In an outer-rotor motor, this ring surrounds the stator, holds the magnets and closes their magnetic circuit.

- Fourteen arc magnets, 4.1 mm wide, 7 mm high and 1.1 mm thick, are bonded inside it, poles alternating.
- The stator is 23 mm across. The gap between it and the magnets should be just under 0.2 mm.
- The field in the gap is about 1.1 T, and half of each magnet's flux returns through the ring on either side.
- An aluminium cap closes the top. Its 25.69 mm spigot enters 2.2 mm and is pressed in; 1.2 mm of that depth is teeth that reach down between the magnets.
- Top speed is 41,000 rpm, without a propeller on a full pack.
- Every gram here slows the motor's response.
- 2,000 a year.

The ring must carry flux, so it has to be magnetic steel; mild steel S235 does this cheaply and turns easily from tube.

Stator, gap, magnets and a film of glue add up to a bore of 25.6 mm, on which the spigot is 0.09 mm tight. Flux then sets the wall. Half a magnet sends 1.1 T x 2.05 mm x 7 mm into a section of 1.2 x 8 mm, which gives 1.6 T, just under the steel's knee. A wall of 0.8 mm would need 2.5 T and saturate, while a thicker one is only extra inertia. The outside is therefore 28 mm.

Magnets and spigot overlap by the teeth, so the height is 7 + 2.2 - 1.2 = 8 mm. At top speed the ring's own mass and the magnets stretch it with about 38 MPa. The press fit stresses its top end far more, so that fit has to be tested. A 0.3 mm chamfer at the top of the bore leads the spigot in.

The model, in CadQuery:

```python
"""Flux ring."""

import cadquery as cq

BELL_D = 28
RING_H = 8
RING_BORE = 25.6  # a wall of 1.2 carries the magnets' flux under the steel's knee
LEAD_IN = 0.3


def make_ring(outer, bore, height):
    return cq.Workplane("XY").circle(outer / 2).circle(bore / 2).extrude(height)


ring = (
    make_ring(BELL_D, RING_BORE, RING_H)
    .faces(">Z")
    .edges(cq.selectors.RadiusNthSelector(0))
    .chamfer(LEAD_IN)
)

result = ring
```
